- An upright edge for the rear wing of a 1/8 scale buggy, which the owner can remove. It raises downforce and stiffens the wing's rear edge.
- Wing's rear wall: 2 mm thick, 212 mm wide, leaning back 4.8° towards the top.
- Datum: top edge of the wall at mid-width. The wall is straight to 39 mm each side, then slants back by 6.1 mm until 54 mm, then runs straight to the tips at 106 mm.
- Holes in the wall: 2.7 mm, at 31.5 and 94 mm each side, 5 mm below the top edge, square to the wall.
- Air load about 3 N. In a roll it may carry the car's 36 N.
- Sun, mud, knocks.
- 3,000 a year.

The lip is a strip that follows the wing's rear wall from tip to tip, steps included, so it lies flat against it everywhere. It is moulded in nylon, which bends in a roll and springs back.

A web 2 mm thick covers the wall's top 10 mm, which puts the four screws at mid-height. Above it a flange stands 2 mm over the wing's edge and reaches 4.5 mm behind it. This angle section catches the air and is much stiffer than a flat strip. Four M2.5 screws with nuts hold it, so a broken lip is quickly changed.

The wall's 4.8° lean serves as draft: one half of the mould forms the front face and the other the back, with no slides. The screw holes lie across the draw. They are drilled afterwards, which is simpler than four moving cores.

The model, in CadQuery:

```python
"""Wing lip, placed as in the car: x runs rearward from the front axle, y to the right, z up from the ground.

The brief's datum, on the back of the wall, is at (424, 0, 182).
"""

import cadquery as cq

CLEAR = {2.5: 2.7, 3: 3.2, 4: 4.2}
WING_MID = [(362, 146), (421, 146), (424, 182)]
WING_SIDE = [(368, 137), (427, 145), (430.1, 182)]
WING_Y = (39, 54, 106)
LIP_SCREWS = (31.5, 94)
LIP_Z = 177
BOTH = (-1, 1)


def across_wing(section, reach=WING_Y[2]):
    """Lofts a section, made from the wing's underside, from tip to tip."""
    stations = [(-reach, WING_SIDE), (-WING_Y[1], WING_SIDE), (-WING_Y[0], WING_MID), (WING_Y[0], WING_MID), (WING_Y[1], WING_SIDE), (reach, WING_SIDE)]
    wires = [cq.Wire.makePolygon([cq.Vector(x, y, z) for x, z in section(*line)], close=True) for y, line in stations]
    return cq.Workplane(obj=cq.Solid.makeLoft(wires, True))


def lip_plane(y):
    """The back of the wing's rear wall at a screw of the lip."""
    _, (x1, z1), (x2, z2) = WING_MID if abs(y) < WING_Y[0] else WING_SIDE
    return cq.Plane(
        origin=(x2 - (x2 - x1) * (z2 - LIP_Z) / (z2 - z1), y, LIP_Z),
        xDir=(0, 1, 0),
        normal=(z2 - z1, 0, x1 - x2),
    )


def lip_planes():
    return [lip_plane(s * y) for y in LIP_SCREWS for s in BOTH]


drilled = True


def section(_, b, c):
    x = c[0] - 10 * (c[0] - b[0]) / (c[1] - b[1])
    return [(x, c[1] - 10), (x + 2, c[1] - 10), (c[0] + 2, c[1]), (c[0] + 4.5, c[1] + 0.3), (c[0] + 4.5, c[1] + 2), (c[0] + 0.17, c[1] + 2)]


part = across_wing(section)
if drilled:
    for plane in lip_planes():
        part = part.cut(cq.Workplane(plane).circle(CLEAR[2.5] / 2).extrude(3, both=True))

result = part
```
